A telegraph relay's fittings stand on this board, which insulates them from each other. Datum: centre of the top face, x across, y along, in mm.
- Earthed cast-iron base below: flat top 94×186, open in the middle over 58×156; the wire from terminal (−39,−74) goes down through the opening to earth it. Its 3.5 mm wood screws enter 12 deep at (±35.5,−62) and (±35.5,45).
- M4 screws from below, each with a 12 mm washer; head and washers, with a solder tag where there is one, stack up to 5 high: (±22,−9), (0,4), (±13.5,4), (±7.5,71).
- 2 mm dowels, reaching 3.5 down: (±28.2,−9), both in one brass bar; (±7.8,4); (0,71).
- Five terminals. Binding screws, ending 4.3 down: (−39,−26), (−39,−50), (−39,−74) facing +x; (±33,82) facing −y. Ahead of each: M4 fixing at 9.3, 4×2.7 tab, 8 deep, at 18.3.
- Solder tags, 4 wide, reach 11 from their screws' centres: from (−22,−9) and (0,4) towards −y, and from each terminal's fixing the way the terminal faces.
- Coil leads pass at (±24.5,55).
- Wood screws 3×12: (1.3,−79.3), (−1.3,−70.1). Pins 1.6×10: (25.3,−68.5), (39.3,−29.5).
- Wires of 1.2 run hidden, at up to 100 V.
- Dry winters, damp summers; 50 N pushes on fittings.
- 1,000 a year.

The board has to insulate, hold wood screws and hide wiring, so I choose maple, 17 mm thick, routed on both sides and painted. The underside is cut first.

Wells 13 mm wide take the 12 mm washers. At 8.9 mm deep they sink the 5 mm stack of head, washers and solder tag, keep the live heads 3.9 mm above the earthed iron and leave 8.1 mm of wood to clamp. Wires lie in round-ended grooves, 4.5 mm wide and 4 mm deep.

The grain runs along y, so the board swells across x. The brass bar's dowels are 56 mm apart in that direction, and maple moves roughly 0.3% for each percent of moisture: about 0.5 mm for three percent. Those two dowels get slots with 1 mm of run. The other three get snug 2.15 mm holes, which keep the fittings square.

Under each binding screw a 5 mm deep relief clears its end. Each terminal's tab has a 5 mm through hole. Pilots for the base's screws stop 4.5 mm below the top face.

CAD program (CadQuery, mm):

```python
"""Deck. z = 0 is the underside, on the base; the top face, the brief's datum, is at z = 17."""

import cadquery as cq
from math import atan2, cos, degrees, hypot, radians, sin

FIX_CLEAR = 4.5
DOWEL_D = 2
DOWEL_L = 6
DOWEL_DEPTH = 2.5
PIN_ROOM = 0.5
DOWEL_HOLE, DOWEL_HOLE_L = DOWEL_D + 0.15, DOWEL_L - DOWEL_DEPTH + PIN_ROOM  # in the deck, snug once it is painted
DECK_W, DECK_L, DECK_T, DECK_R, DECK_EDGE = 94, 186, 17, 13, 1.5
DECK_SCREWS = [(x, y) for x in (-35.5, 35.5) for y in (-62, 45)]
DECK_PILOT = 2.5
DECK_PILOT_L = 12.5
WELL_W, WELL_DEPTH, GROOVE_W, GROOVE_DEPTH = 13, 8.9, 4.5, 4  # room for washers, screw heads and wires
TAG_SLOT_L = 15                                     # keeps a tag from turning with its screw
DIMPLE, DIMPLE_D, DIMPLE_DEPTH = (25, -22), 6, 0.6
TERMINALS = [(-39, -26, 0), (-39, -50, 0), (-39, -74, 0), (-33, 82, -90), (33, 82, -90)]
TERMINAL_L = 14.8
TERMINAL_T = 2.66
TERMINAL_FIX = 9.3
TAB_R = 2.2
TAB_HOLE = 5
TAB_X = TERMINAL_L + TAB_R + TERMINAL_T / 2
RELIEF_D, RELIEF_DEPTH = 7.9, 5                     # room for the binding screw's end
PLATE_AT = (32.3, -49)
PLATE_PINS = [(-7, -19.5), (7, 19.5)]
PIN_L = 10
PIN_PILOT = 1.2
PIVOT_Y = -9
BRACKET_W = 69
EAR_W = 6.3
BRACKET_FIX = 22
EAR_DOWEL, DOWEL_SLOT = BRACKET_W / 2 - EAR_W, 1    # these dowels stand in slots, so that the wood can move
COIL_X = 24.5
LEAD_DECK_Y, LEAD_DECK_D = 55, 3
POST_Y = 64
POST_T = 14
POST_FIX = 7.5
STAND_Y = 4
STAND_FIX = 13.5
STAND_DOWEL = 7.8
WINDER_Y = -79.7
CHEEK_SCREWS = [(1.3, 0.4), (-1.3, 9.6)]
CHEEK_SCREW_L = 12
CHEEK_PILOT = 2.1


def along(place, reach):
    """The point that lies so far from x, y along a heading."""
    x, y, heading = place
    return x + reach * cos(radians(heading)), y + reach * sin(radians(heading))


TABS = [along(t, TAB_X) for t in TERMINALS]
TERMINAL_SCREWS = [along(t, TERMINAL_FIX) for t in TERMINALS]
BRACKET_SCREWS = [(x, PIVOT_Y) for x in (-BRACKET_FIX, BRACKET_FIX)]
STAND_SCREWS = [(x, STAND_Y) for x in (-STAND_FIX, STAND_FIX)]
POST_SCREWS = [(x, POST_Y + POST_T / 2) for x in (-POST_FIX, POST_FIX)]
FIXINGS = [*TERMINAL_SCREWS, *BRACKET_SCREWS, *STAND_SCREWS, *POST_SCREWS, (0, STAND_Y)]
TAGGED = {**{at: t[2] for at, t in zip(TERMINAL_SCREWS, TERMINALS)}, BRACKET_SCREWS[0]: -90, (0, STAND_Y): -90}  # screws that carry current, and their tags' headings
EAR_DOWELS = [(x, PIVOT_Y) for x in (-EAR_DOWEL, EAR_DOWEL)]
MAGNET_DOWELS = [(-STAND_DOWEL, STAND_Y), (STAND_DOWEL, STAND_Y), (0, POST_Y + POST_T / 2)]
DOWEL_SLOTS = [((x - DOWEL_SLOT / 2, y), (x + DOWEL_SLOT / 2, y)) for x, y in EAR_DOWELS]
TAB_BENDS = [(along(t, TERMINAL_L), along(t, TAB_X)) for t in TERMINALS]
LEAD_HOLES = [(x, LEAD_DECK_Y) for x in (-COIL_X, COIL_X)]
CHEEK_PILOTS = [(x, WINDER_Y + y) for x, y in CHEEK_SCREWS]
PIN_PILOTS = [(PLATE_AT[0] + x, PLATE_AT[1] + y) for x, y in PLATE_PINS]
TAG_SLOTS = [(at, along((*at, heading), TAG_SLOT_L)) for at, heading in TAGGED.items() if at not in TERMINAL_SCREWS]
WELLS = [*zip(TERMINAL_SCREWS, TABS), *zip(BRACKET_SCREWS, [(x, y - 2) for x, y in BRACKET_SCREWS]), STAND_SCREWS, POST_SCREWS]
WIRE_BEND = (0, TERMINALS[0][1])
GROOVES = [(TABS[1], WIRE_BEND), (WIRE_BEND, (0, STAND_Y)), *zip(TABS[3:], LEAD_HOLES)]


def bores(places, d, start, end):
    """Round holes, cut along z."""
    return cq.Workplane("XY", origin=(0, 0, start)).pushPoints(places).circle(d / 2).extrude(end - start)


def slots(runs, width, start, end):
    """Round-ended slots, cut along z."""
    cuts = cq.Workplane("XY", origin=(0, 0, start))
    for (ax, ay), (bx, by) in runs:
        length = hypot(bx - ax, by - ay) + width
        angle = degrees(atan2(by - ay, bx - ax))
        cuts = cuts.moveTo((ax + bx) / 2, (ay + by) / 2).slot2D(length, width, angle).extrude(end - start)
    return cuts


deck = (
    cq.Workplane("XY")
    .rect(DECK_W, DECK_L)
    .extrude(DECK_T)
    .edges("|Z")
    .fillet(DECK_R)
    .faces(">Z")
    .edges()
    .fillet(DECK_EDGE)
)

result = (
    deck
    .cut(slots(WELLS, WELL_W, 0, WELL_DEPTH))
    .cut(slots(TAG_SLOTS, GROOVE_W, 0, WELL_DEPTH))
    .cut(slots(GROOVES, GROOVE_W, 0, GROOVE_DEPTH))
    .cut(slots(TAB_BENDS, GROOVE_W, DECK_T - TAB_R, DECK_T))
    .cut(slots(DOWEL_SLOTS, DOWEL_HOLE, DECK_T - DOWEL_HOLE_L, DECK_T))
    .cut(bores(MAGNET_DOWELS, DOWEL_HOLE, DECK_T - DOWEL_HOLE_L, DECK_T))
    .cut(bores(FIXINGS, FIX_CLEAR, 0, DECK_T))
    .cut(bores(TABS, TAB_HOLE, 0, DECK_T))
    .cut(bores(LEAD_HOLES, LEAD_DECK_D, 0, DECK_T))
    .cut(bores(DECK_SCREWS, DECK_PILOT, 0, DECK_PILOT_L))
    .cut(bores([t[:2] for t in TERMINALS], RELIEF_D, DECK_T - RELIEF_DEPTH, DECK_T))
    .cut(bores(CHEEK_PILOTS, CHEEK_PILOT, DECK_T - CHEEK_SCREW_L, DECK_T))
    .cut(bores(PIN_PILOTS, PIN_PILOT, DECK_T - PIN_L, DECK_T))
    .cut(bores([DIMPLE], DIMPLE_D, DECK_T - DIMPLE_DEPTH, DECK_T))
)
```
